An idler pulley turns on two 608 bearings (8 mm bore, 7 mm wide, inner ring 12.5 mm over its shoulder), stacked face to face, and this piece carries them on an M5 screw above a slotted beam; 200 a year. Taking the beam's top as zero, the bearings must fill 4 to 18 mm, a washer presses on the upper one, and the slot below is 5.5 mm wide. The belt loads the idler sideways with at least 120 N (two strands at the drive's peak pull of 60 N), the outer rings and the pulley must turn freely, the pulley's lower lip reaching down to 1 mm with a bore of 20.6 mm, and solvent vapour may reach the place.

The sleeve has to set the bearings' height, clamp only their inner rings and bridge the slot. It is turned from stainless 303, which cuts cleanly and does not rust in vapour. Journal, shoulder and bore come from one chucking, so they run true to each other.

A 14 mm collar, 1.2 mm thick, rests on the beam and covers more than 4 mm on each side of the slot. Above it a 10 mm shoulder rises to 4 mm and carries the lower bearing. At 10 mm it touches the inner ring alone, since that ring is 12.5 mm wide.

The 8 mm journal is 13.5 mm long from its shoulder and ends at 17.5 mm, 0.5 mm below the nominal top of the bearings. Only 0.1 mm would be too little: a standard 608 may be up to 0.12 mm under its 7 mm width, so two may end at 17.76 mm, and the washer would then press on the sleeve, 0.14 mm above them, and leave the inner rings loose. At 17.5 mm the journal stays 0.26 mm below even these, more than the 0.2 mm by which ordinary turning may miss its length; the washer presses on the inner rings and not on the sleeve, and the screw clamps the whole stack. The bore is 5.2 mm, close on the M5 screw, and the journal's end is chamfered to start the bearings.

CAD program (FreeCAD, mm):

```python
"""Traverse idler sleeve."""

import FreeCAD as App
import Part
from FreeCAD import Vector

SLEEVE_D = 8
SLEEVE_BORE = 5.2
HTD5 = dict(bearing=(22, 7, 12.5), lift=4)  # traverse belt drive


def sleeve(belt):
    """An idler's axle: a collar, a shoulder for the inner rings, a journal."""
    r, lift, top = SLEEVE_D / 2, belt["lift"], belt["lift"] + 2 * belt["bearing"][1] - 0.5  # two bearings may be 0.24 under their width
    collar = Part.makeCylinder(7, 1.2)
    shoulder = Part.makeCylinder(5, lift - 1.2, Vector(0, 0, 1.2))
    journal = Part.makeCylinder(r, top - 0.4 - lift, Vector(0, 0, lift))
    tip = Part.makeCone(r, r - 0.4, 0.4, Vector(0, 0, top - 0.4))
    bore = Part.makeCylinder(SLEEVE_BORE / 2, top + 2, Vector(0, 0, -1))
    return collar.multiFuse([shoulder, journal, tip]).cut(bore).removeSplitter()


belt = HTD5

result = sleeve(belt)
Part.show(result)
```
